- Six cables rise through a port in a robot's turning disc. A split rubber grommet grips them, and this part keeps the grommet in place.
- Datum: the port's centre, on its machined seat.
- Seat: a recess of 54 × 102 mm with R6 corners and four M4 threads on 40 × 88 mm.
- Cable way: 40 × 76 mm with R12 corners.
- Grommet: lies flush with the seat in a pocket of 44 × 80 mm round the way.
- With the grommet out, the cables' plugs must still pass this part wherever they pass the way.
- Load: a 100 N pull on the cables, upward. The cables touch this part as they bend.
- Oil mist. 600 a year.

Two needs pull against each other: the window must be no tighter than the cable way, yet the plate must overlap the grommet. A window of 41 × 77 mm does both. It is 0.5 mm outside the way all round and still covers 1.5 mm of the grommet's edge.

The plate is 52 × 100 mm, 1 mm clear of the recess on each side. That leaves strips 5.5 mm wide along the window and 11.5 mm at its ends, so the four M4 holes go in the ends, beyond the window.

Cables rub on the window's edge, which is why I choose acetal over sheet steel; it is kinder to their jackets and cannot rust. A square edge can still chafe them under a pull, though, so the window's upper rim is rounded to R1.5 all round; the lower rim stays square, to keep its full 1.5 mm on the grommet. The plate must therefore be fitted with its rounded rim up. At 5 mm thick the narrow strips stay stiff enough to hold the rubber down. A flat outline with five openings is laser-cut from sheet in one go; a router then rounds the window's upper rim.

CAD program (build123d, mm):

```python
"""Port plate."""

import math
from dataclasses import dataclass
from build123d import *

PORT = (52, 100)
PORT_SCREWS = (40, 88)
PORT_T = 5
PORT_WAY = (40, 76, 12)
PORT_RIM = 1.5      # radius of the window's upper rim, over which the cables bend


def grid(w, h, x=0, y=0):
    return [(x + i * w / 2, y + j * h / 2) for i, j in ((1, 1), (-1, 1), (-1, -1), (1, -1))]


def oblong(w, h, r, x=0, y=0):
    return [(*corner, r) for corner in grid(w, h, x, y)]


def back(plane, offset=0):
    """The plane, moved along its normal and looking the other way."""
    return Plane(plane.offset(offset).origin, plane.x_dir, -plane.z_dir)


def shifted(plane, x, y=0):
    return Plane(plane.from_local_coords((x, y, 0)), plane.x_dir, plane.z_dir)


def corners(points):
    """For each corner (x, y, size): where it begins, its middle if it is round, and where it ends.
    A positive size is a radius, a negative one a chamfer."""
    for before, (x, y, *size), after in zip(points[-1:] + points[:-1], points, points[1:] + points[:1]):
        at, size = Vector(x, y), size[0] if size else 0
        a, b = (Vector(*before[:2]) - at).normalized(), (Vector(*after[:2]) - at).normalized()
        half = math.radians(a.get_angle(b)) / 2
        leg = size / math.tan(half) if size > 0 else -size
        middle = at + (a + b).normalized() * (size / math.sin(half) - size) if size > 0 else None
        yield at + a * leg, middle, at + b * leg


def outline(points, plane=Plane.XY):
    """A face through the points, with their corners rounded or chamfered."""
    if sum(p[0] * q[1] - q[0] * p[1] for p, q in zip(points, points[1:] + points[:1])) < 0:
        points = points[::-1]
    turns, edges = list(corners(points)), []
    for (start, middle, end), (following, _, _) in zip(turns, turns[1:] + turns[:1]):
        if middle is not None:
            edges.append(Edge.make_three_point_arc(start, middle, end))
        elif (end - start).length > 1e-6:
            edges.append(Edge.make_line(start, end))
        if (following - end).length > 1e-6:
            edges.append(Edge.make_line(end, following))
    return plane * Face(Wire(edges))


def prism(points, plane, height, draft=0, mode=Mode.ADD):
    """Extrudes an outline from the plane, either way; draft narrows it as it goes."""
    if height < 0:
        points, plane = [(x, -y, *size) for x, y, *size in points], back(plane)
    return extrude(outline(points, plane), abs(height), plane.z_dir, taper=draft, mode=mode)


def turned(profile, plane=Plane.XY, mode=Mode.ADD):
    """Revolves (radius, height) points about the plane's normal."""
    section = outline(profile, Plane(plane.origin, plane.x_dir, -plane.y_dir))
    return revolve(section, Axis(plane.origin, plane.z_dir), mode=mode)


PITCH = {3: 0.5, 4: 0.7, 5: 0.8, 6: 1, 8: 1.25, 10: 1.5, 12: 1.75}
TAP_DRILL = {3: 2.5, 4: 3.3, 5: 4.2, 6: 5, 8: 6.8, 10: 8.5, 12: 10.2}
CLEAR = {3: 3.4, 4: 4.5, 5: 5.5, 6: 6.6, 8: 9, 10: 11, 12: 13.5}
POINT = 0.3     # height of a drill's point, in diameters


@dataclass
class Holes:
    """Holes into a face. kind: drill, tap, ream or sink (flat-bottomed); over: metal above the face; cone: a countersink's diameter."""
    name: str
    face: Plane
    spots: list
    kind: str
    d: float
    depth: float
    through: bool = False
    over: float = 0
    cone: float = 0

    @property
    def drill(self):
        return {"tap": TAP_DRILL.get(self.d), "ream": round(self.d) - 0.2}.get(self.kind, self.d)

    @property
    def drilled(self):
        """How deep the drill's full diameter goes."""
        beyond = {"tap": 2 * PITCH.get(self.d, 0), "ream": 1}.get(self.kind, 0)
        return self.depth + (0 if self.through else beyond)

    def shapes(self):
        r, core = self.d / 2, self.drill / 2
        mouth = [(self.cone / 2, 0), (r, r - self.cone / 2)] if self.cone else [(r, self.over)]
        profile = [(0, self.over), *mouth, (r, -self.depth)]
        if self.drilled > self.depth:
            profile += [(r, -self.drilled) if self.kind == "ream" else (core, -self.depth), (core, -self.drilled)]
        point = 0 if self.through or self.kind == "sink" else POINT * self.drill
        hole = turned(profile + [(0, -self.drilled - point)], mode=Mode.PRIVATE)
        return [hole.moved(place) for place in self.places()]

    def places(self, lift=0):
        return [shifted(self.face, *spot).offset(lift).location for spot in self.spots]


def machine(cuts):
    add([shape for cut in cuts for shape in cut.shapes()], mode=Mode.SUBTRACT)


def cut_through(face, spots, d, depth):
    machine([Holes("", face, spots, "drill", d, depth, True)])


def port_size(grow):
    return PORT_WAY[0] + 2 * grow, PORT_WAY[1] + 2 * grow, PORT_WAY[2] + grow


PORT_WINDOW = oblong(*port_size(0.5))

with BuildPart() as plate:
    prism(oblong(*PORT, 6), Plane.XY, PORT_T)
    prism(PORT_WINDOW, Plane.XY, PORT_T, mode=Mode.SUBTRACT)
    # the window is still the only opening in the top face
    fillet(plate.faces().sort_by(Axis.Z)[-1].inner_wires()[0].edges(), PORT_RIM)
    cut_through(Plane.XY.offset(PORT_T), grid(*PORT_SCREWS), CLEAR[4], PORT_T)

result = plate.part
```
